Background: a gas spring helps to lift a robot's lid. Its fixed end needs an anchor on a flat plate. Datum: the plate's upper face, and an upright seat plane square to the pivot.

- The pivot's axis is 22 above the plate.
- A steel boss, 14 in diameter, is clamped against the seat plane by an M5 thread, with a thin nut behind.
- The spring's force, 100 N, acts 10.5 in front of the seat plane. It stays within 7 degrees of level over the lid's whole travel.
- The plate has two M5 threads, 20 apart, 15 behind the seat plane.
- Some rain reaches it.
- 40 a year.

One bend makes this part: an upright wall for the pivot and a foot for the two screws. It is laser cut from 3 mm 5052-H32, folded and tumbled, and that alloy stands the rain bare.

The load is small but acts off the wall, so it twists it: 100 N × (10.5 + 1.5) mm, to the middle of the wall, = 1.2 N m. At the pivot's height the wall is 3 thick and 27 wide, less the 5 mm hole, so 1,200 / (22 × 3²/3) = 18 MPa.

The foot is 26 deep, with 5.5 holes. The wall keeps its full 36 mm width up to 15, then narrows to 16 at the top, 8 above the pivot. The pivot's hole is reamed to 5, so the M5 thread has little room to shift.

The part in CadQuery (millimetres):

```python
"""Strut bracket."""

import cadquery as cq

BOTH = (1, -1)
CLEAR = {3: 3.4, 4: 4.5, 5: 5.5, 6: 6.6, 8: 9}  # clearance holes
PLATE = 3
TOP_Z = 891
TOP_FACE = TOP_Z + PLATE
STRUT_Z = 916
BRACKET_FOOT, BRACKET_SCREW_Y, BRACKET_EDGE = 26, 15, 8
STRUT_SCREW_X = 10


def angle_bracket(screw_x, pin_z, top, pins):
    half = screw_x + BRACKET_EDGE
    height = pin_z + top
    part = (
        cq.Workplane("YZ")
        .moveTo(0, height)
        .lineTo(0, 2 * PLATE)
        .tangentArcPoint((2 * PLATE, 0), relative=False)
        .lineTo(BRACKET_FOOT, 0)
        .lineTo(BRACKET_FOOT, PLATE)
        .lineTo(2 * PLATE, PLATE)
        .tangentArcPoint((PLATE, 2 * PLATE), relative=False)
        .lineTo(PLATE, height)
        .close()
        .extrude(half, both=True)
    )
    outline = (
        cq.Workplane("XZ")
        .polyline([(-half, 0), (half, 0), (half, 15), (top, height), (-top, height), (-half, 15)])
        .close()
        .extrude(-BRACKET_FOOT)
        .edges("|Y and >Z")
        .fillet(top - 2)
    )
    part = part.intersect(outline)
    for d, z in pins:
        part = part.cut(cq.Workplane("XZ").center(0, z).circle(d / 2).extrude(PLATE, both=True))
    screws = (
        cq.Workplane("XY")
        .pushPoints([(s * screw_x, BRACKET_SCREW_Y) for s in BOTH])
        .circle(CLEAR[5] / 2)
        .extrude(PLATE, both=True)
    )
    return part.cut(screws)


z = STRUT_Z - TOP_FACE

result = angle_bracket(STRUT_SCREW_X, z, 8, [(5, z)])
```
